Needed: a removable closure for the service opening in a robot's flat stainless wall. It must keep out hose water and be easy to wipe.

Positions are (y, z) from the robot's centre line and the body's top. The opening's corners are (-133, -319), (92, -319), (92, -31), (-134, -81) and (-160, -196). M6 threads stand round it at (-123, -65), (-49, -49), (25, -33), (99, -22), (104, -97), (104, -172), (104, -247), (100, -323), (28, -331), (-48, -331), (-123, -331), (-155, -271), (-171, -196) and (-156, -123).

A soft seal lies between closure and wall, with 2 mm steel spacers round the screws; allow 0.1 MPa from the seal. The screws have 11 mm sealing washers. The wall's flat ends at y = 116 and z = 0, and a motor cover below reaches up to z = -342. 180 a year.

This is a flat lid whose job is to press a seal evenly, so I keep it a plain plate without folds or ribs that would hold dirt.

The outline runs 21 mm outside the opening, which gives the seal a wide land and takes in all the screws. That makes it about 294 × 330 mm, with 22 mm corner radii. Its lower edge lies at z = -340, just above the motor cover. The 6.6 mm holes sit about 8 mm or more from the edge, so the 11 mm washers bear fully on metal.

The plate is 4 mm thick. Between screws 75 mm apart, the seal's 0.1 MPa on a 21 mm band bows it by less than 0.01 mm. The squeeze therefore stays even, and tightening on the steel spacers can't dish it.

Outline and holes are laser-cut in one go from brushed 304 sheet, which resists the cleaner without paint that could flake. The edges are broken by hand.

The model, in CadQuery:

```python
"""Service panel."""

import cadquery as cq

PANEL_T = 4
PANEL_R = 22
PANEL_CORNERS = [(-150, -340), (113, -340), (113, -5), (-151, -63), (-182, -196)]
PANEL_SCREWS = [(-123, -65), (-49, -49), (25, -33), (99, -22), (104, -97), (104, -172), (104, -247),
                (100, -323), (28, -331), (-48, -331), (-123, -331), (-155, -271), (-171, -196), (-156, -123)]
CLEAR = {4: 4.5, 5: 5.5, 6: 6.6, 8: 9}


panel = (
    cq.Workplane("XY")
    .polyline(PANEL_CORNERS).close()
    .extrude(PANEL_T)
    .edges("|Z").fillet(PANEL_R)
    .faces(">Z").workplane(origin=(0, 0, PANEL_T))
    .pushPoints(PANEL_SCREWS)
    .hole(CLEAR[6])
)

result = panel
```
